This pinion takes a servo motor's torque into a robot's cycloidal reducer. It drives three spur gears at once, in oil, at up to 4,000 rpm, with 22 N m rated and 60 N m peak in both directions.

Distances are from the motor's mounting face, along the shaft:

- Motor shaft: 32 mm across, ending at 39 mm, with a 10 × 8 × 22 parallel key from 11 to 33 mm and an M8 thread in its end. Stay at least 8 mm off the motor's face.
- Spur gears: module 1.25, 72 teeth, 20° pressure angle, on centres 56.25 mm from the shaft's axis. Their teeth lie from 69 to 83 mm.

Each robot has two of these drives, so plan for 2,000 pinions a year.

The centre distance settles the teeth: 2 × 56.25 / 1.25 − 72 = 18. Their tip circle is 25 mm, smaller than the motor's shaft, so the gear cannot sit on the shaft. It stands beyond the shaft's end on a neck.

The hub is 48 mm across, which leaves 4.7 mm over the keyway. One M8 screw through a 9 mm hole draws it against the shaft's end. A 4 mm groove at the bottom of the bore lets the keyway tool run out.

The neck is 19 mm, just under the 19.4 mm root circle, so the hob runs out freely. At 60 N m it sees 47 MPa in torsion. The teeth are 16 mm wide and overlap the spurs by 1 mm at each end. Each mesh carries 60 / 0.01125 / 3 = 1,780 N, or about 330 MPa at the tooth root, which calls for case-hardened 16MnCr5.

The part in CadQuery (millimetres):

```python
"""Shoulder pinion."""

import math
import cadquery as cq

CLEARANCE = {3: 3.4, 4: 4.5, 5: 5.5, 6: 6.6, 8: 9, 10: 11, 12: 13.5, 16: 17.5, 24: 26}
LEAD_IN = 0.8

# the main motor's shaft
shaft, shaft_length, shaft_screw = 32, 39, 8
key = (10, 8, 22)  # DIN 6885: width, height, length

module, teeth, width = 1.25, 18, 16
tip_d = module * (teeth + 2)
BACKLASH = 0.08  # of the module
PINION_START = 9  # from the motor's face
hub_d, hub_end = 48, 46  # z = 0 on the motor's face
neck_d, neck_end = 19, 68
end = neck_end + width
CHIP_GROOVE = 4
keyway_top = shaft / 2 + 3.3  # DIN 6885


def polar(r, angle):
    return r * math.cos(math.radians(angle)), r * math.sin(math.radians(angle))


pitch_r = module * teeth / 2
base_r, root_r, tip_r = pitch_r * math.cos(math.radians(20)), pitch_r - 1.25 * module, tip_d / 2


def half_angle(r):
    involute = [math.tan(a) - a for a in (math.radians(20), math.acos(min(base_r / r, 1)))]
    return math.degrees((math.pi / 2 - BACKLASH) / teeth + involute[0] - involute[1])


def gear_outline(z):
    """The outline of an involute gear, 20 degrees, with a tooth on +x."""
    radii = (base_r, (base_r + tip_r) / 2, tip_r)
    root = half_angle(root_r)
    outline = cq.Workplane("XY", origin=(0, 0, z)).moveTo(*polar(root_r, -root))
    for k in range(teeth):
        a = 360 * k / teeth
        rise, fall = ([polar(r, a + s * half_angle(r)) for r in radii] for s in (-1, 1))
        outline = (
            outline.lineTo(*rise[0])
            .threePointArc(rise[1], rise[2])
            .threePointArc(polar(tip_r, a), fall[2])
            .threePointArc(fall[1], fall[0])
            .lineTo(*polar(root_r, a + root))
            .threePointArc(polar(root_r, a + 180 / teeth), polar(root_r, a + 360 / teeth - root))
        )
    return outline.close()


# Keyed on the motor's shaft, and drawn against its end by one screw.
hub = (
    cq.Workplane("XY", origin=(0, 0, PINION_START))
    .circle(hub_d / 2)
    .extrude(hub_end - PINION_START)
    .faces("<Z")
    .chamfer(LEAD_IN)
)
neck = cq.Workplane("XY", origin=(0, 0, hub_end)).circle(neck_d / 2).extrude(neck_end - hub_end)
tips = (
    cq.Workplane("XY", origin=(0, 0, neck_end))
    .circle(tip_d / 2 + 0.01)
    .extrude(width)
    .faces(">Z")
    .chamfer(LEAD_IN)
)
gear = gear_outline(neck_end).extrude(width).intersect(tips)

bore_r, screw_r = shaft / 2, CLEARANCE[shaft_screw] / 2
bore = (
    cq.Workplane("XZ")
    .polyline([
        (0, PINION_START),
        (bore_r + LEAD_IN, PINION_START),
        (bore_r, PINION_START + LEAD_IN),
        (bore_r, shaft_length),
        (screw_r, shaft_length),
        (screw_r, end - LEAD_IN),
        (screw_r + LEAD_IN, end),
        (0, end),
    ])
    .close()
    .revolve(360, (0, 0, 0), (0, 1, 0))
)
chip_groove = (
    cq.Workplane("XY", origin=(0, 0, shaft_length - CHIP_GROOVE))
    .circle(keyway_top + 0.2)
    .extrude(CHIP_GROOVE)
)
keyway = cq.Workplane("XY").box(keyway_top, key[0], shaft_length - 1, centered=(False, True, False))

result = hub.union(neck).union(gear).cut(bore).cut(chip_groove).cut(keyway)
```
